One half of a wire cutter's greased gear case, needed 400 times a year, closes against the other half and stands on the back of a plate 18 mm in front of the idler's axis. From that axis and the joint face, the idler is 68 mm across, lies 2.5 to 17.5 mm deep, reaches out through the plate and turns on a 12 mm pin ending 30 mm deep; a countershaft 47.9 mm back and 3.3 mm down has a shielded 6002 bearing (32 × 9 mm) starting 20 mm deep, and an input shaft 92.4 mm back and 10.2 mm up has a 6001 (28 × 8 mm) starting at the joint, both sliding against wave washers 1.6 and 1.4 mm high. The pin brings 3 kN and the 6002 about 2.5 kN at a stall, an M8 × 1 sensor faces the idler 17.6 mm back and 14.8 mm up, and a neighbouring pulley turns 26 mm from the joint, lower than 31 mm below the axis. Four M5 screws enter the other half 17 mm back and 42 mm down, 24 mm back and 36 mm up, 104 mm back and 42 mm down, and 104 mm back and 36 mm up; its two 5 mm dowels stand out 8 mm, one 2 mm back and 42 mm down, one 90 mm back and 36 mm up. The plate has holes for two M5 screws 26.5 mm from the joint, 18 mm above and below the axis.

The pulley leaves 26 mm at the bottom, but the pin and the large bearing need more depth. The lid is therefore 24 mm deep at top and bottom, with a 4 mm skin behind the gears, and a rib 54 mm high brings it to 33 mm along the bearings. The rib starts 25 mm below the axis, above the pulley.

I mill it from 6061 plate: at 400 a year that needs no casting tools. Room, bearing seats and dowel holes are cut from the joint's side in one set-up, so the shafts line up with the other half. The pin bears on 12 × 10 mm of aluminium, 25 MPa at 3 kN.

Both bearing seats are 0.02 mm over size, so the outer rings can slide against their washers. The idler's room has a radius of 35 mm and breaks through the front edge, where the idler comes out.

Two M5 threads in that edge hold the lid to the plate. They sit in the middle of the rib's 13 mm of solid metal. Two M6 holes take grease nipples.

CAD program (CadQuery, mm):

```python
"""Gear case lid. It houses the idler and the floating bearings, and keeps the grease in.

The origin lies on the idler's axis: x runs back from the plate, y up, and z toward the other half. The joint face is z = -4.
"""

import math
import cadquery as cq


def polar(radius, angle, centre=(0, 0)):
    return centre[0] + radius * math.cos(math.radians(angle)), centre[1] + radius * math.sin(math.radians(angle))


SIDES = (-1, 1)  # below and above the idler's axis
SLIP = 0.02  # added to the bores for bearings, pin and dowels
EDGE = 0.5  # chamfer at the mouth of a seat
PITCH = {3: 0.5, 4: 0.7, 5: 0.8, 6: 1, 8: 1.25}  # ISO 261 coarse
CLEAR = {3: 3.4, 4: 4.5, 5: 5.5, 6: 6.6}  # ISO 273
COUNTERBORE = {3: (6, 3.5), 4: (8, 4.5), 5: (10, 5)}  # diameter, depth
BEARING = {608: (8, 22, 7, 12.5), 624: (4, 13, 5, 6.9), 6001: (12, 28, 8, 17.1), 6002: (15, 32, 9, 20.4),  # ISO 15: bore, outside, width, inner ring
           6301: (12, 37, 12, 20), 6900: (10, 22, 6, 13.8), 6901: (12, 24, 6, 15.8)}
BEARING_SHOULDER = 2
WAVE = {608: (21.6, 17.8, 0.3, 1.2), 6001: (27.6, 23, 0.3, 1.4), 6002: (31.6, 26.4, 0.4, 1.6)}  # behind an outer ring that slides: outside, bore, sheet, working height
NIPPLE_THREAD = (6, 5.5)
MODULE = 1
WIRE_Y = -30
PLATE_T = 10
DOWEL_D = 5
WHEEL_TEETH, IDLER_TEETH, COUNTER_TEETH, SPUR_TEETH, INPUT_TEETH = 50, 66, 30, 76, 17
TRAIN_X = (-21.5, -6.5)
IDLER_Y = WIRE_Y + MODULE * (WHEEL_TEETH + IDLER_TEETH) / 2
IDLER_PIN = (12, 40)
DRIVE_X, DRIVE_OUTER, DRIVE_JOINT, DRIVE_BACK, DRIVE_Z = (-24, 10), (-37, 21), -4, 113, (-49, 43)  # the gear case: its room, its outside, and where lid meets case
LID_SKIN = -28
LID_RIB = (-25, 29)
LID_ROOM = 27
GEAR_ROOM = 1
ROOM_BLEND = 8
COUNTER_ANGLE = -4
INPUT_ANGLE = 17
COUNTER_AT = polar(MODULE * (IDLER_TEETH + COUNTER_TEETH) / 2, COUNTER_ANGLE)
INPUT_AT = polar(MODULE * (SPUR_TEETH + INPUT_TEETH) / 2, INPUT_ANGLE, COUNTER_AT)
DRIVE_FRONT, DRIVE_THREAD = PLATE_T - IDLER_Y, (5, 13)
GEAR_LID_SCREW_AT = [(-30.5, side * 18) for side in SIDES]
JOINT_SCREW_AT = [(17, -42), (24, 36), (104, -42), (104, 36)]
JOINT_PIN_AT = [(2, -42), (90, 36)]
NIPPLE_AT = [(36, 18), (76, 21)]  # one over each mesh
HOME_R = 23
HOME_ANGLE = 40
HOME_D = 8


def span(size, middle=0):
    return middle - size / 2, middle + size / 2


def mid(ends):
    return (ends[0] + ends[1]) / 2


def size(ends):
    return abs(ends[1] - ends[0])


def block(x, y, z):
    return cq.Workplane("XY", origin=(x[0], y[0], z[0])).box(size(x), size(y), size(z), centered=False)


def drill(places, z, diameter, depth):
    """Round cutters from the height z, upwards if the depth is positive."""
    return cq.Workplane("XY", origin=(0, 0, z)).pushPoints(places).circle(diameter / 2).extrude(depth)


def floating_seat(at, z, number, depth):
    """A bore in which the outer ring slides (G7), with a lead-in and a shoulder for its wave washer."""
    _, outside, width, _ = BEARING[number]
    radius, shoulder = (outside + SLIP) / 2, outside / 2 - BEARING_SHOULDER
    seat = width + WAVE[number][3]
    return (
        cq.Workplane("XZ", origin=(*at, z))
        .polyline([(0, 0), (radius + EDGE, 0), (radius, -EDGE), (radius, -seat),
                   (shoulder, -seat), (shoulder, -depth), (0, -depth)])
        .close()
        .revolve(360, (0, 0, 0), (0, 1, 0))
    )


IDLER_PIN_X = span(IDLER_PIN[1] + 2, mid(TRAIN_X))  # blind holes in case and lid shut the pin in

through = size(DRIVE_OUTER)

# round rooms for the idler and the counter gear, blended where they cross
room_depth = DRIVE_JOINT - DRIVE_X[0]
room = (
    drill([(0, 0)], DRIVE_JOINT, MODULE * (IDLER_TEETH + 2) + 2 * GEAR_ROOM, -room_depth)
    .union(drill([COUNTER_AT], DRIVE_JOINT, 2 * LID_ROOM, -room_depth))
    .edges("|Z")
    .filter(lambda edge: edge.Center().x < COUNTER_AT[0])
    .fillet(ROOM_BLEND)
)

lid = (
    block((DRIVE_FRONT, DRIVE_BACK), DRIVE_Z, (LID_SKIN, DRIVE_JOINT))
    .union(block((DRIVE_FRONT, DRIVE_BACK), LID_RIB, (DRIVE_OUTER[0], LID_SKIN)))
    .cut(room)
)

# blind threads in the front edge, the core hole three pitches deeper
thread, thread_depth = DRIVE_THREAD
front = cq.Workplane("YZ", origin=(DRIVE_FRONT, 0, 0)).pushPoints([(z, x) for x, z in GEAR_LID_SCREW_AT])
lid = (
    lid.cut(front.circle(thread / 2).extrude(thread_depth))
    .cut(front.circle((thread - PITCH[thread]) / 2).extrude(thread_depth + 3 * PITCH[thread]))
)

# bearing seats and the idler pin
lid = (
    lid.cut(floating_seat(COUNTER_AT, DRIVE_X[0], 6002, through))
    .cut(floating_seat(INPUT_AT, DRIVE_JOINT, 6001, DRIVE_JOINT - DRIVE_X[0]))
    .cut(drill([(0, 0)], DRIVE_JOINT, IDLER_PIN[0] + SLIP, IDLER_PIN_X[0] - DRIVE_JOINT))
)

for places, diameter in ((JOINT_PIN_AT, DOWEL_D + SLIP), (NIPPLE_AT, NIPPLE_THREAD[0] - PITCH[6]),
                         ([polar(HOME_R, HOME_ANGLE)], HOME_D)):  # the sensor's is M8 x 1
    lid = lid.cut(drill(places, DRIVE_JOINT, diameter, -through))

head_d, head_depth = COUNTERBORE[5]
lid = (
    lid.cut(drill(JOINT_SCREW_AT, LID_SKIN, CLEAR[5], through))
    .cut(drill(JOINT_SCREW_AT, LID_SKIN, head_d, head_depth))  # sunk, so that the heads pass the neighbouring pulley on the way in
    .cut(drill(NIPPLE_AT, DRIVE_OUTER[0], NIPPLE_THREAD[0], NIPPLE_THREAD[1] + 2))
)

result = lid
```
